- The 3 mm floor of a quadcopter narrows at the tail to a bridge about 4.3 mm wide, between a window and the rear edge. This part strengthens it from below.
- Two M3 screws, 20 mm apart across the craft, come up through this part and the floor into posts.
- Measured from midway between the screws, tail toward +x: the window ends at x -4.3. The floor's rear edge is at x 0 on the centre line and reaches about x 3.8 beside the screws.
- The part must not show past the floor's edge.
- Knocks on the tail bend the bridge.
- Every gram counts in flight.
- First use is in ground-fit sets, then in flying frames: 10,000 a year together.

The weak section is the bridge, 4.3 mm wide and 3 mm thick. A strip 4 mm wide and 1.5 mm thick lies beneath it. Against a knock from behind, stiffness goes with thickness times width cubed: 1.5 x 4³ = 96 for the strip and 3 x 4.3³ = 239 for the bridge. The strip adds up to 40%, for very little mass, but only while the clamping of its two screws keeps it from slipping. In a hard knock it can slip within the play of their holes, and then it helps little. Against a knock from above or below, it goes with width times thickness cubed: 4 x 1.5³ = 13.5 and 4.3 x 3³ = 116. There the strip can slide on the floor between its screws, and only 12% is sure. If that proves too little, epoxy between the two makes them bend as one, about three times as stiff as the bridge alone. It also keeps the strip from slipping in a knock from behind. Thickening the whole floor would add mass where it isn't needed.

The strip widens at each end to surround a screw, and those two screws are all that holds it. Its rear edge follows the floor's edge, so it stays hidden from above if the two edges are lined up before the screws are tightened; the play in the holes could otherwise let it out by 0.2 mm. The front edge stays just behind the window at the centre and curves forward around the screw holes.

It is drilled and routed from 1.5 mm sheet: phenolic laminate for ground fitting, carbon fibre epoxy for flight. The holes are 3.2 mm, with a 0.3 mm lead-in on the underside for the screws. That side faces up during cutting.

The model, in FreeCAD:

```python
"""Tail doubler, drawn with its underside up. Origin midway between its screws, on the face that meets the floor."""

import math

import FreeCAD as App
import Part
from FreeCAD import Vector

TAIL_DOUBLER_T = 1.5
M3_HOLE = 3.2
LEAD_IN = 0.3  # on the side from which a screw of the frame enters a hole
TAIL_SCREW = (100, 10)
TAIL_EDGE = [(101.5, 13, 2.5), (104, 9.5, 2.5), (103, 6, 1.2), (100, 3, 6)]
TAIL_DOUBLER_FRONT = [(96, 4, 4), (94.5, 8, 3), (95, 13, 1)]


def mirrored(corners):
    """A closed outline from its side y >= 0."""
    return corners + [(x, -y, r) for x, y, r in reversed(corners) if y]


def pair(x, y):
    return [(x, -y), (x, y)]


def rounded_polygon(corners):
    """A routed outline through corners (x, y, radius)."""
    points = [Vector(x, y, 0) for x, y, r in corners]
    arcs = []
    for i, (x, y, r) in enumerate(corners):
        p = points[i]
        back = (points[i - 1] - p).normalize()
        ahead = (points[(i + 1) % len(points)] - p).normalize()
        half = back.getAngle(ahead) / 2
        inward = (back + ahead).normalize()
        length = r / math.tan(half)
        arcs.append((p + back * length, p + inward * (r / math.sin(half) - r), p + ahead * length))

    edges = []
    for i, (start, middle, end) in enumerate(arcs):
        edges.append(Part.Arc(start, middle, end).toShape())
        edges.append(Part.LineSegment(end, arcs[(i + 1) % len(arcs)][0]).toShape())
    return Part.Face(Part.Wire(edges))


def lead_in_holes(places, z, d=M3_HOLE):
    """M3 through holes with a chamfered mouth in the face at height z."""
    holes = []
    for x, y in places:
        holes.append(Part.makeCylinder(d / 2, z + 1, Vector(x, y, -1)))
        holes.append(Part.makeCone(d / 2, d / 2 + LEAD_IN, LEAD_IN, Vector(x, y, z - LEAD_IN)))
    return holes


x, y = TAIL_SCREW
outline = rounded_polygon(mirrored(TAIL_DOUBLER_FRONT + TAIL_EDGE))
outline.translate(Vector(-x, 0, 0))
doubler = outline.extrude(Vector(0, 0, TAIL_DOUBLER_T))
for hole in lead_in_holes(pair(0, y), TAIL_DOUBLER_T):
    doubler = doubler.cut(hole)

result = doubler
Part.show(result)
```
